Design the white surround that frames the face of a panel meter and hides the edges of its dial. It is clamped between dial and window. Measure from the centre of the face, x right and y up, with z = 0 at the dial's front rim.

The window's back lies at z = 4.0. The bezel's opening in front is 62.6 mm square; the case leaves 64 mm square. A 55 mm square of the scale must stay visible.

The scale plate has a notch from x = 11.9 to 23.5, open downward; hide it from y = -20 down. Keep clear of the pointer's crank, which turns about (15.5, -15.5) within a radius of 3.3, and of an adjuster's shank, which turns about (20.5, -20.5) within a radius of 3, or 2.5 behind z = 0.9; its head, 8.8 mm across, lies in front of the window. A slot cover reaches in through the top wall: its nose comes down to y = 30.7 at z = 0, and its bead, at y = 31.5, as far forward as z = 0.7. For a gate mark, the case's lower wall has a recess 5 mm wide and 0.4 mm deep at x = 0, from z = 1.9 forward.

Indoor use up to 55 °C; 50,000 a year.

The part carries only the light squeeze of the window, and its looks matter, so I mould it in white ABS. It is 63.6 mm square and 4 mm high, which fills the space from dial to glass.

The inside slopes from the 55 mm face to 62.6 mm at the front, so the bezel's edge and the mask meet without a visible step. That thins the front lip to 0.5 mm, which is enough under the glass.

A tab 14 mm wide and 0.9 mm thick rises 8 mm into the face and overlaps the notch by 1.2 mm on each side. A round cut 7.2 mm across, about (20.1, -20.1), lets the adjuster's shank through with 0.5 mm to spare, and leaves 1 mm of the tab at its right. It reaches 4.2 mm from the shank's axis, so the adjuster's head, 4.4 mm in radius, hides it from straight ahead. The crank needs no cut: the tab's top edge clears it by 0.7 mm. A diagonal cut round both would bare the notch below y = -20, and the head would leave a sliver of that in view at its left, 1.2 mm wide and 1.3 mm high.

The rear outer edge has a 1.6 mm chamfer; a square edge would hit the slot cover. Nothing is undercut, so a two-plate mould does, with the gate on the hidden outer edge, at the middle of the lower side and in front of z = 1.9, where the case has room for its mark.

The model, in CadQuery:

```python
"""Mask."""

import cadquery as cq

Z_GLASS = 2.2
Z_MASK = -1.8
OPENING = 62.6
OPENING_R = 1.6
FACE, TAB_W, TAB_H, TAB_T, TAB_X = 55, 14, 8, 0.9, 17.7
HOLE = 20.1  # so far right of and below the centre
HOLE_R = 3.6
MASK = 63.6


def rounded_square(size, radius):
    return cq.Sketch().rect(size, size).vertices().fillet(radius)


height = Z_GLASS - Z_MASK
mask = (
    cq.Workplane("XY")
    .placeSketch(rounded_square(MASK, OPENING_R + 0.5))
    .extrude(height)
    .faces("<Z")
    .chamfer(1.6)  # room for the slot cover
)

throat = rounded_square(FACE, 0.2)
opening = rounded_square(OPENING, OPENING_R)
flare = (
    cq.Workplane("XY", origin=(0, 0, TAB_T))
    .placeSketch(throat, opening.moved(cq.Location(cq.Vector(0, 0, height - TAB_T))))
    .loft()
)
well = cq.Workplane("XY", origin=(0, 0, TAB_T)).placeSketch(throat).extrude(-height)
mask = mask.cut(flare).cut(well)

# the tab covers the scale's notch
tab = (
    cq.Workplane("XY", origin=(TAB_X, TAB_H - FACE / 2 - (TAB_H + 2) / 2, 0))
    .rect(TAB_W, TAB_H + 2)
    .extrude(TAB_T)
    .edges("|Z")
    .fillet(0.9)
    # room for the adjuster's shank, all of it behind the adjuster's head
    .cut(cq.Workplane("XY", origin=(HOLE, -HOLE, 0)).circle(HOLE_R).extrude(TAB_T))
)

result = mask.union(tab)
```
